- Guides an aluminium air piston so that metal never touches the cylinder. Each piston has two, one near each end, 15 mm over both: 6,000 a year.
- Cylinder: 32 mm bore, honed and hard anodised, greased once for life.
- Piston: 31.7 mm across, in one piece. Each groove has a 29 mm root and is 2.65 mm wide.
- Magnets hang from the piston, their far edge 24 mm beyond the nearer ring. They have 0.45 mm of side room, of which other fits use 0.1 mm.
- Speed 0.6 m/s, 24 mm stroke, 5 million cycles, -10 to 60 °C. Side loads are only a few newtons.

The ring has to pass over a 31.7 mm piston into a 29 mm groove, so it is split and springs in. That opens it by 2.7 mm and strains the 1.47 mm wall by about 0.6 %, which acetal takes. Acetal also slides well on a greased anodised bore.

Play decides the outside diameter. At 31.94 mm the ring has 0.06 mm in the bore, and the magnets' edge strays 0.03 + 0.06 × 24 / 15 = 0.13 mm. With the other fits that makes about 0.23 of the 0.45 mm.

The 1.6 mm gap leaves room for heat: 40 °C of warming lengthens the ring about 0.3 mm more than its groove. A width of 2.5 mm leaves it 0.15 mm free in the groove.

Since the wall sets the play, both diameters are turned in one chucking from acetal tube. The slit is cut last.

The part in build123d (millimetres):

```python
"""Wear ring. Split, so that it springs into its groove"""

from build123d import *

BORE = 32
RUN_PLAY = 0.06  # off the wear rings, whose wall is turned to +0/-0.02
WEAR_ROOT_D = 29
WEAR_W, WEAR_GAP = 2.5, 1.6  # one at each end, 15 overall: the magnets stray 0.2 as drawn and 0.4 at most, of their 0.45 in the pocket

with BuildPart() as ring:
    with BuildSketch():
        Circle((BORE - RUN_PLAY) / 2)
        Circle(WEAR_ROOT_D / 2, mode=Mode.SUBTRACT)
        Rectangle(BORE, WEAR_GAP, align=(Align.MIN, Align.CENTER), mode=Mode.SUBTRACT)
    extrude(amount=WEAR_W)

result = ring.part
```
